We need the fitting that holds one end of a wheelchair's lap belt, 800 a year. The belt is 50 mm webbing, 1.5 mm thick; its end is passed through the fitting, folded back and stitched. An M8 button-head screw with a 16 mm washer fixes the fitting to a 16 mm round boss behind the backrest's rail. Taking the screw's axis as datum, the rail's side is 12.5 mm away, and the webbing must leave beyond it, outwards, before it turns forward round the user. The user may pull the belt with 700 N, shared by its two ends, and by then the pull is forward, square to the boss's face. Sweat and cleaning fluid reach it.

The belt needs a smooth bar to fold round and a screw hole, and one flat plate gives both. It is 3 mm S355, laser-cut, then tumbled, because a sharp laser edge would saw through webbing, and powder-coated.

The slot runs from 14 to 18 mm from the screw, past the rail's side and clear of the washer. It is 52 mm long, so the webbing lies flat without bunching.

The bar beyond it is 6 mm wide. Half of 700 N pulls it forward, across its thin direction. With the ends held by 8 mm legs, 350 × 52 / 12 = 1517 N mm acts on a modulus of 9 mm³, or 169 MPa, under half of yield. The outline narrows from the slot to an 11 mm radius round the 9 mm screw hole.

The model, in CadQuery:

```python
"""Lap anchor."""

from math import acos, atan2, cos, hypot, sin
import cadquery as cq

STRIP = 3
CLEAR = {3: 3.4, 4: 4.5, 5: 5.5, 6: 6.6, 8: 9, 10: 11}  # clearance holes
BELT_W = 50
ANCHOR_REACH = 18
ANCHOR_SLOT = 4
ANCHOR_BAR = 6

screw = 8
leg = 8

half, end = BELT_W / 2 + 1, ANCHOR_REACH + ANCHOR_BAR
y = half + leg - 4

# direction from the arc centres to the ends of the lower sloping edge
angle = atan2(-y, 13) - acos((11 - 4) / hypot(13, y))
ux, uy = cos(angle), sin(angle)

plate = (
    cq.Workplane("XY")
    .moveTo(11 * ux, 11 * uy)
    .lineTo(13 + 4 * ux, -y + 4 * uy)
    .tangentArcPoint((13, -y - 4), relative=False)
    .lineTo(end - 4, -y - 4)
    .tangentArcPoint((end, -y), relative=False)
    .lineTo(end, y)
    .tangentArcPoint((end - 4, y + 4), relative=False)
    .lineTo(13, y + 4)
    .tangentArcPoint((13 + 4 * ux, y - 4 * uy), relative=False)
    .lineTo(11 * ux, -11 * uy)
    .threePointArc((-11, 0), (11 * ux, 11 * uy))
    .close()
    .extrude(STRIP)
    .faces(">Z")
    .workplane(origin=(0, 0, STRIP))
    .hole(CLEAR[screw])
)

belt_slot = (
    cq.Workplane("XY")
    .center(ANCHOR_REACH - ANCHOR_SLOT / 2, 0)
    .rect(ANCHOR_SLOT, 2 * half)
    .extrude(STRIP)
    .edges("|Z")
    .fillet(1)
)

result = plate.cut(belt_slot)
```
